This is the main link between a robot's roll joint and its wrist. Zero is the centre of the rear face, x forward along the roll axis. At the rear a spindle bolts on with a Ø70 × 4 pilot and eight M8 on Ø108. The front face, at x = 342, takes a gear case 156 mm high: four M6 at y −14 and −42, z ±70, and two Ø6 dowels at y −20, z ±52. Two motors, 60 mm square and 116 long, reach back from that face, centred at y −64, z 32 and y −66, z −32. A cable tube, Ø56 and turned 0.09 mm over for a press fit, runs along the axis and is held at the rear. Tube and motors must be reachable from opposite sides, under covers seated at y = 0 and y = −88. The first takes eight M5 at x 120, 182, 234 and 310, z ±70; the second takes eight M4 at x 122, 190, 258 and 326, z ±70, and two at x 92, z ±36. An earth wire's M5 goes into the y = 0 face at x 332, z 42. The rail on the +z side carries a plate, 95 × 62 mm, with a signal socket and an air outlet: its seat is at z = 74.5, with four M4 at x 248 and 314, y −60 and −26, and openings of Ø24 at x 278, y −22 and Ø18 at x 301, y −17. Bending reaches 900 N m at the rear and 500 at the front, in any plane. Build 300 a year.

Access from both sides rules out a closed tube. The link is a closed collar at the rear that runs out into two rails, about 13 mm thick and 88 high, with motors and cable tube between them. Their inner faces are 128 mm apart, so the motors have about 2 mm at each side. In the weaker plane the rails see 900,000/(2×13×88²/6) = 27 MPa, low for A356-T6.

Open rails would spread at the front, so a 20 mm bridge joins them there, and a 10 mm rib ties them halfway. The cable tube is pressed into the collar and passes the bridge with 0.4 mm of play.

At 300 a year a sand casting round one core gives this shape without a costly die. It has at least 1° of draft outside, and at least 3 mm of stock on the main machined faces. Both end faces, the cover seats, the bridge's underside and a small seat with two openings on one rail are milled. The underside, at y = −33, can't stay as cast: one motor passes only 1.1 mm below it, and a sand casting can be out by that much. It has 3 mm of stock too, and is milled between the rails, 55 mm below the cover seat at y = −88 and in the same clamping. From the front, the cutter would leave its radius in the corners by the rails, where the motors stand.

CAD program (CadQuery, mm):

```python
"""Forearm. Here x counts from 250 behind the rear face, so the brief's x = 0 is x = 250; y and z are the brief's."""

import math
import cadquery as cq

STOCK = 3  # on cast faces that are machined
LEAD_IN = 0.5
DRILL_POINT = 140
PITCH = {4: 0.7, 5: 0.8, 6: 1, 8: 1.25}
TAP_DRILL = {4: 3.3, 5: 4.2, 6: 5, 8: 6.8}
SPINDLE_PILOT = 70
FOREARM_REAR, FOREARM_FRONT = 250, 592
FOREARM_BRIDGE = FOREARM_FRONT - 20  # from here to the front a bridge joins the two rails
BRIDGE_UNDER = -33  # milled, for a motor passes 1.1 below it
RAIL_INSIDE, MOTOR_COVER_SEAT, COVER_SCREW_LINE = 64, -88, 70
FOREARM_ROWS = [(244, 66, -28, -66, 27), (275, 69, -30, -68, 28), (322, 75, -62, -91, 44), (355, 78, -86, -91, 71), (598, 78, -86, -91, 71)]
COLLAR_ROWS = [(244, 66, 28, 66, 27), (275, 69, 28, 66, 27), (293, 71, 14, 57, 24)]
COLLAR_FRONT = 290
GUIDE_TUBE_D, GUIDE_TUBE_REAR = 56, 254
SIGNAL_PLATE_BOX, SIGNAL_SOCKET_AT, AIR_OUTLET_AT, SIGNAL_SEAT = (489, -68, 584, -6), (528, -22), (551, -17), 74.5
FOREARM_EARTH_AT = (42, 582)  # z, x


def grid(us, vs):
    return [(u, v) for u in us for v in vs]


def section(x, points, radii):
    """A polygon of (y, z) points across the forearm, each corner rounded by its own radius."""
    face = cq.Face.makeFromWires(cq.Wire.makePolygon([cq.Vector(x, y, z) for y, z in points], close=True))
    for (y, z), r in zip(points, radii):
        if r:
            at = cq.Vector(x, y, z)
            corner = min(face.Vertices(), key=lambda v: (v.Center() - at).Length)
            face = face.fillet2D(r, [corner])
    return face.outerWire()


def facets(row, lean=0.025):
    """A section across the forearm that stands on y = 0: side walls with draft, two chamfers and a flat."""
    x, half, shoulder, side, flat = row
    upper = [(0, half), (shoulder, half - lean * abs(shoulder)), (side, flat)]
    radii = [0, 8, 5, 5, 8, 0] if abs(side - shoulder) > 4 else [0] * 6
    return section(x, upper + [(y, -z) for y, z in reversed(upper)], radii)


def ruled(sections):
    return cq.Workplane(obj=cq.Solid.makeLoft(sections, True))


def block(x0, y0, z0, x1, y1, z1):
    return cq.Workplane("XY", origin=(x0, y0, z0)).box(x1 - x0, y1 - y0, z1 - z0, centered=False)


def drill(*line):
    """Revolves a half section (radius, along z) that starts at the hole's mouth and ends in a drill point."""
    r, bottom = line[-1]
    tip = bottom - r / math.tan(math.radians(DRILL_POINT / 2))
    return cq.Workplane("XZ").polyline([(0, 0), *line, (0, tip)]).close().revolve(360, (0, 0), (0, 1))


def tapped(m, engaged):
    """A blind thread for a screw that goes in by so much."""
    thread = math.ceil(2 * (engaged + 1.5 * PITCH[m]) + 0.2) / 2
    depth = math.ceil(2 * (thread + 1.5 * PITCH[m]) + 0.2) / 2
    r = TAP_DRILL[m] / 2
    return drill((m / 2, 0), (m / 2, -thread), (r, -thread), (r, -depth))


def reamed(d, depth):
    return drill((d / 2, 0), (d / 2, -depth))


def holes(places, tool):
    return places.eachpoint(lambda at: tool.val().moved(at), True)


SIDES = (-COVER_SCREW_LINE, COVER_SCREW_LINE)
TUBE_COVER_POINTS = grid(SIDES, (370, 432, 484, 560))  # z, x
MOTOR_COVER_POINTS = grid((372, 440, 508, 576), SIDES) + grid([342], (-36, 36))
SIGNAL_POINTS = grid((SIGNAL_PLATE_BOX[0] + 9, SIGNAL_PLATE_BOX[2] - 20), (-60, -26))
WRIST_BOLT_POINTS = grid((-14, -42), SIDES)
WRIST_DOWEL_POINTS = grid([-20], (-52, 52))

# The skin, with stock on the tube cover's seat
collar = ruled([facets(row) for row in COLLAR_ROWS])
rails = ruled([facets(row) for row in FOREARM_ROWS])
seat_stock = ruled([facets((x, half, STOCK - 1, STOCK, half - 1)) for x, half, *_ in [COLLAR_ROWS[-1], *FOREARM_ROWS[2:]]])

# The milled ends and cover seats, seen from the side
milled = (
    cq.Workplane("XY")
    .polyline(
        [
            (FOREARM_REAR, MOTOR_COVER_SEAT),
            (FOREARM_FRONT, MOTOR_COVER_SEAT),
            (FOREARM_FRONT, 0),
            (COLLAR_FRONT, 0),
            (COLLAR_FRONT, 70),
            (FOREARM_REAR, 70),
        ]
    )
    .close()
    .extrude(100, both=True)
)
forearm = collar.union(rails).union(seat_stock).intersect(milled)

# The room between the rails, with a rib and the bridge left standing
bay, rib = FOREARM_ROWS[3][0], 415
throat = ruled(
    [
        section(300, [(-48, -40), (30, -40), (30, 40), (-48, 40)], [10] * 4),
        section(
            bay + 6,
            [(-78, -RAIL_INSIDE + 3), (30, -RAIL_INSIDE + 3), (30, RAIL_INSIDE - 3), (-78, RAIL_INSIDE - 3)],
            [10] * 4,
        ),
    ]
)
room = (
    block(bay, -120, -RAIL_INSIDE, FOREARM_FRONT + 40, 30, RAIL_INSIDE)
    .edges("|Y")
    .fillet(8)
    .cut(block(rib, MOTOR_COVER_SEAT + 4, -80, rib + 10, -42, 80))
    .cut(block(FOREARM_BRIDGE, BRIDGE_UNDER, -80, FOREARM_FRONT + 50, 40, 80))
    .union(throat)
)
forearm = forearm.cut(room)

# The spindle's pilot and the guide tube's bores
pilot, tube, cored, front = SPINDLE_PILOT / 2, GUIDE_TUBE_D / 2, GUIDE_TUBE_D / 2 - STOCK, (GUIDE_TUBE_D + 0.5) / 2
bores = (
    cq.Workplane("XY")
    .polyline(
        [
            (FOREARM_REAR, 0),
            (FOREARM_REAR, pilot + LEAD_IN),
            (FOREARM_REAR + LEAD_IN, pilot),
            (GUIDE_TUBE_REAR, pilot),
            (GUIDE_TUBE_REAR, tube + LEAD_IN),
            (GUIDE_TUBE_REAR + LEAD_IN, tube),
            (304, tube),
            (304, cored),
            (FOREARM_FRONT - 22, cored),
            (FOREARM_FRONT - 22, front),
            (FOREARM_FRONT, front),
            (FOREARM_FRONT, 0),
        ]
    )
    .close()
    .revolve(360, (0, 0), (1, 0))
)
forearm = forearm.cut(bores)

# The signal plate's seat and its holes through the rail
u0, v0, u1, v1 = SIGNAL_PLATE_BOX
signal_pocket = block(u0 - 1, v0 - 1, SIGNAL_SEAT, u1 + 1, v1 + 1, 79).edges("|Z").fillet(7)
signal_face = cq.Workplane("XY", origin=(0, 0, SIGNAL_SEAT))
wall = SIGNAL_SEAT - RAIL_INSIDE
forearm = (
    forearm.cut(signal_pocket)
    .cut(signal_face.pushPoints(SIGNAL_POINTS).circle(4 / 2).extrude(-wall))
    .cut(signal_face.pushPoints([SIGNAL_SOCKET_AT]).circle(24 / 2).extrude(-wall))
    .cut(signal_face.pushPoints([AIR_OUTLET_AT]).circle(18 / 2).extrude(-wall))
)

# Screw and dowel holes
tube_cover_face = cq.Workplane("ZX")
motor_cover_face = cq.Workplane("XZ", origin=(0, MOTOR_COVER_SEAT, 0))
rear_face = cq.Workplane("ZY", origin=(FOREARM_REAR, 0, 0))
front_face = cq.Workplane("YZ", origin=(FOREARM_FRONT, 0, 0))
forearm = (
    forearm.cut(holes(tube_cover_face.pushPoints(TUBE_COVER_POINTS), tapped(5, 8)))
    # For an earth wire's own screw, on a face that is left bare
    .cut(holes(tube_cover_face.pushPoints([FOREARM_EARTH_AT]), tapped(5, 9)))
    .cut(holes(motor_cover_face.pushPoints(MOTOR_COVER_POINTS), tapped(4, 7)))
    .cut(holes(rear_face.polarArray(108 / 2, 22.5, 360, 8), tapped(8, 15)))
    .cut(holes(front_face.pushPoints(WRIST_BOLT_POINTS), tapped(6, 13)))
    .cut(holes(front_face.pushPoints(WRIST_DOWEL_POINTS), reamed(6, 10)))
)

result = forearm
```
